A rocking arm on an indoor robot needs a flat seat for its swivel castor. Measured from the swivel axis, the castor's top plate is 77 x 67 mm, with M8 screws from below on a pattern of 61.5 x 51.5. The arm is a 10 mm steel plate standing on edge above the seat, its middle plane 34 mm to the side of the axis. Its foot is 32 mm long and ends in a tab 20 mm long and 5 mm deep.

The castor carries up to 550 N, and its wheel trails 30 mm in any direction. Nobody can hold a nut from above once the arm is in. The seat moves in a floor opening that reaches 45.5 mm fore and aft of the axis, 38.5 mm away from the arm and 49 mm towards it. A year's build takes 100.

With the wheel trailing away from the arm, the load acts 29 + 30 = 59 mm from the arm's face, which makes 32 N m. The slot for the arm's tab leaves only 11.7 mm of plate under the 32 mm foot, and alone that would see 32 450 / 70.2 = 462 N/mm² in a 6 mm plate, above the 235 at which S235 yields. But the plate runs on past the foot. At the arm's face the two nearer nut holes take 16.5 mm of its width and the slot 20.3, which leaves 44.2 of 81 mm. Shared evenly, that makes 32 450 / 265 = 122 N/mm², and 6 mm of plate past each end of the foot is enough to stay below 235. The same steel welds readily to the arm, and the flat outline is laser-cut.

The plate is 81 × 81.5 mm, which covers the castor's top plate and leaves 5 mm to the floor opening fore and aft, and 3 mm at the sides. A slot of 20.3 × 10.3 mm takes the arm's tab, so the two parts locate each other for welding. Beyond the arm, 7 mm of plate remains as a land for the outer weld. The four holes are 10.5 mm, to centre the collars of M8 weld nuts; the castor then screws on from below with one tool.

The part in CadQuery (millimetres):

```python
"""Castor pad."""

import cadquery as cq

FLOOR_T = 6
TAB_PLAY = 0.3
FRONT_CASTOR = (245, 152)
CASTOR_HOLES = (61.5, 51.5)
CASTOR_PAD = (81, 71)
CASTOR_PAD_LAND = 7
CASTOR_PAD_TAB = 20
WELD_COLLAR = (10.5, 0.9)
ARM_Y = 181
ARM_T = 10
ARM_MID = ARM_Y + ARM_T / 2

PAD_ARM = ARM_MID - FRONT_CASTOR[1]  # from the swivel axis to the arm's middle plane
PAD_SPAN = (-CASTOR_PAD[1] / 2, PAD_ARM + ARM_T / 2 + CASTOR_PAD_LAND)

result = (
    cq.Workplane("XY")
    .center(0, sum(PAD_SPAN) / 2)
    .rect(CASTOR_PAD[0], PAD_SPAN[1] - PAD_SPAN[0])
    .extrude(FLOOR_T)
    .edges("|Z")
    .fillet(8)
    .faces(">Z")
    .workplane(origin=(0, PAD_ARM, 0))
    .rect(CASTOR_PAD_TAB + TAB_PLAY, ARM_T + TAB_PLAY)
    .cutThruAll()
    .faces(">Z")
    .workplane(origin=(0, 0, 0))
    .rarray(*CASTOR_HOLES, 2, 2)
    .hole(WELD_COLLAR[0])
)
```
